This piece links hoses, accumulators and a valve block to a rotary actuator at 280 bar and 140 l/min. Datum: centre of the actuator's top face; x across, y rearward.
- Actuator below, top face 270 × 72: chamber ports 12 mm at (±40, 20), bearing oil at (85, −12), each with an O-ring seat of 17 mm; M8 threads at (±85, ±27); fast 6 mm pins at (±60, 24), spacing ±0.05.
- Valve block above, 90 × 64: pressure (25, −8), return (0, −12), chambers (±15, 9), all 11 mm; M6 threads at (±37, −26) and (±8, 26); pin holes at (±38, 20).
- Hoses: one G3/4 fitting on each side, pressure at +x, return at −x.
- Two accumulators, M33×1.5, 97 mm in diameter, one on each line. There is free room behind, but for the actuator's round rear housing: 269.4 mm in diameter, 100 long, its top 0.3 mm below the datum.
- Twelve a year.

Every passage has to be a straight drilling, so the piece is a C45 block, 270 × 121 × 44 mm, milled on six sides, with top and underside ground for the O-rings.

Two wide galleries from the rear join the offset chamber ports above and below. Pressure and return run crosswise in 14 mm drillings, where 140 l/min moves at about 15 m/s; that is fast, but wider ones would thin the 3.5 mm of steel beside the M8 screws. The height comes from the M33 threads, which leave 5.5 mm above and below. Plugs close the open ends.

The block reaches 49 mm back over the actuator's rear housing. There the accumulators screw in from the rear, far enough apart to clear the round housing by 7 mm, and the return port and the accumulator's thread lie one behind the other with steel between.

Pressure on three 17 mm seats lifts with 3 × 227 × 28 = 19 kN, which four M8 screws hold easily. One pin has a round hole and the other a slot, to allow for the spacing. The valve block's screws enter from below, in counterbores.

The model, in CadQuery:

```python
"""Manifold."""

from math import radians, tan
import cadquery as cq

EDGE = 1  # chamfer on outer edges
LEAD = 0.5  # lead-in on dowel holes
BREAK = 0.3  # on the mouths of holes that a hand meets
REAM_STOCK, REAM_CLEAR = 0.15, 0.6  # the drilled hole under a reamed one is so much narrower and deeper
DOWEL_PLAY, DOWEL_FLOAT = 0.04, 1  # the slot for the second dowel of a pair: its play across, and each way along it
BODY_D, STATOR_T = 270, 72
BODY_R = BODY_D / 2
PORT_X, PORT_Y, PORT_D = 40, 20, 12  # chamber ports in the underside
FEED_X = 85
FEED_Y = -12
MANIFOLD_FRONT, MANIFOLD_REAR, MANIFOLD_H = -STATOR_T / 2, 85, 44
LINE_Y, LINE_Z, LINE_D = -12, MANIFOLD_H / 2, 14
LINE_PORTS = [(1, LINE_Y), (-1, 34)]  # side and y: pressure, return
MANIFOLD_SCREW_X, MANIFOLD_SCREW_Y, MANIFOLD_SCREW_SINK = 85, 27, 9
MANIFOLD_PIN_X, MANIFOLD_PIN_Y = 60, 24
SMALL_PIN_D, SMALL_PIN_L = 6, 16
GALLERY_X, GALLERY_END = 27, 6  # chamber galleries from the rear face
ACCUMULATOR_X = 108
RISER_D = 11
RISER_P, RISER_T, RISER_A, RISER_B = (25, -8), (0, LINE_Y), (-15, 9), (15, 9)
RISERS = [RISER_P, RISER_T, RISER_A, RISER_B]
BLOCK_SCREWS, BLOCK_SCREW_SINK = [(-37, -26), (37, -26), (-8, 26), (8, 26)], 7
BLOCK_PINS = [(-38, 20), (38, 20)]
PORT_SEAT = (17, 1.5)
THREADS = {"M22x1.5": (22, 1.5, 20.5), "M33x1.5": (33, 1.5, 31.5), "G3/4": (26.44, 1.814, 24.5)}
RIGHT = (1, 0, 0)
LEFT = (-1, 0, 0)
BACK = (0, 1, 0)
UP = (0, 0, 1)
DOWN = (0, 0, -1)
SIDES = (1, -1)


def corners_of(x, y):
    return [(x, y), (-x, y), (-x, -y), (x, -y)]


def at_z(points, z):
    return [(x, y, z) for x, y in points]


def chamfered_block(width, front, rear, height, edge):
    """A block on z = 0 whose chamfers meet in mitres, as a cutter leaves them."""
    block = cq.Workplane("XY").box(width, rear - front, height, centered=(True, False, False)).translate((0, front, 0))
    return (
        block.edges("|Z").chamfer(edge)
        .intersect(block.edges("|Y").chamfer(edge))
        .intersect(block.edges("|X").chamfer(edge))
    )


def drill(body, at, out, d, depth, mouth=(), point=140):
    """Cuts a hole with a drill point at each place; mouth: the corners (radius, z) of what is wider above the bore."""
    r = d / 2
    top = mouth[-1][1] if mouth else 0
    tip = depth + r / tan(radians(point / 2))
    room = (
        cq.Workplane("XZ")
        .polyline([(0, 0), *mouth, (r, top), (r, -depth), (0, -tip)])
        .close()
        .revolve(360, (0, 0, 0), (0, 1, 0))
        .val()
    )
    for place in at:
        body = body.cut(room.moved(cq.Plane(origin=place, normal=out).location))
    return body


def seat(d, depth):
    return [(d / 2, 0), (d / 2, -depth)]


def tapped(body, at, out, thread, length, depth=None, point=140):
    major, pitch, bore = THREADS[thread]
    return drill(body, at, out, bore, depth or round(length + 2 * pitch), seat(major, length), point)


def reamed(body, at, out, d, depth):
    r = d / 2
    mouth = [(r + LEAD, 0), (r, -LEAD), (r, -depth)]
    return drill(body, at, out, d - 2 * REAM_STOCK, depth + REAM_CLEAR, mouth)


PORTS = [(side * PORT_X, PORT_Y) for side in SIDES]
MANIFOLD_SCREWS = corners_of(MANIFOLD_SCREW_X, MANIFOLD_SCREW_Y)
MANIFOLD_PINS = [(side * MANIFOLD_PIN_X, MANIFOLD_PIN_Y) for side in SIDES]
ACCUMULATORS = [(side * ACCUMULATOR_X, MANIFOLD_REAR, LINE_Z) for side in SIDES]
GALLERIES = [(side * GALLERY_X, MANIFOLD_REAR, LINE_Z) for side in SIDES]

body = chamfered_block(BODY_D, MANIFOLD_FRONT, MANIFOLD_REAR, MANIFOLD_H, EDGE)

# line ports, pressure line, return plug and return line
for side, y in LINE_PORTS:
    body = tapped(body, [(side * BODY_R, y, LINE_Z)], (side, 0, 0), "G3/4", 19, 24)
body = drill(body, [(BODY_R, LINE_Y, LINE_Z)], RIGHT, LINE_D, BODY_R - RISER_P[0] + 4)
body = tapped(body, [(-BODY_R, LINE_Y, LINE_Z)], LEFT, "M22x1.5", 17, 22)
body = drill(body, [(-BODY_R, LINE_Y, LINE_Z)], LEFT, LINE_D, BODY_R + RISER_T[0] + 4)

# accumulators, their feeds, and galleries
body = tapped(body, ACCUMULATORS, BACK, "M33x1.5", 19, point=180)
body = drill(body, ACCUMULATORS, BACK, LINE_D - 1, MANIFOLD_REAR - LINE_Y + 1)
body = tapped(body, GALLERIES, BACK, "M22x1.5", 17, MANIFOLD_REAR - GALLERY_END)

# risers, manifold screws and block pins, from the top
body = drill(body, at_z(RISERS, MANIFOLD_H), UP, RISER_D, LINE_Z + 4, seat(*PORT_SEAT))
screw_mouth = [(7 + BREAK, 0), (7, -BREAK), (7, -MANIFOLD_SCREW_SINK)]
body = drill(body, at_z(MANIFOLD_SCREWS, MANIFOLD_H), UP, 9, MANIFOLD_H + 1, screw_mouth)
body = reamed(body, at_z(BLOCK_PINS, MANIFOLD_H), UP, SMALL_PIN_D, SMALL_PIN_L / 2 + 1)

# chamber ports, bearing feed and block screws, from the underside
body = drill(body, at_z(PORTS, 0), DOWN, PORT_D, LINE_Z + 4)
body = drill(body, [(FEED_X, FEED_Y, 0)], DOWN, 6, LINE_Z)
body = drill(body, at_z(BLOCK_SCREWS, 0), DOWN, 6.6, MANIFOLD_H + 1, seat(11, BLOCK_SCREW_SINK))

# For two dowels that are fast in the other piece: a reamed hole places this one, and a slot that points at it keeps it from turning.
pin_depth = SMALL_PIN_L / 2 + 2
body = reamed(body, at_z(MANIFOLD_PINS, 0), DOWN, SMALL_PIN_D, pin_depth)
slot_w = SMALL_PIN_D + DOWEL_PLAY
mouth_w = slot_w + 2 * LEAD
slot_plane = cq.Workplane("XY", origin=(*MANIFOLD_PINS[1], 0))
body = body.cut(slot_plane.slot2D(2 * DOWEL_FLOAT + slot_w, slot_w).extrude(pin_depth))
body = body.cut(slot_plane.slot2D(2 * DOWEL_FLOAT + mouth_w, mouth_w).extrude(LEAD, taper=45))

result = body
```
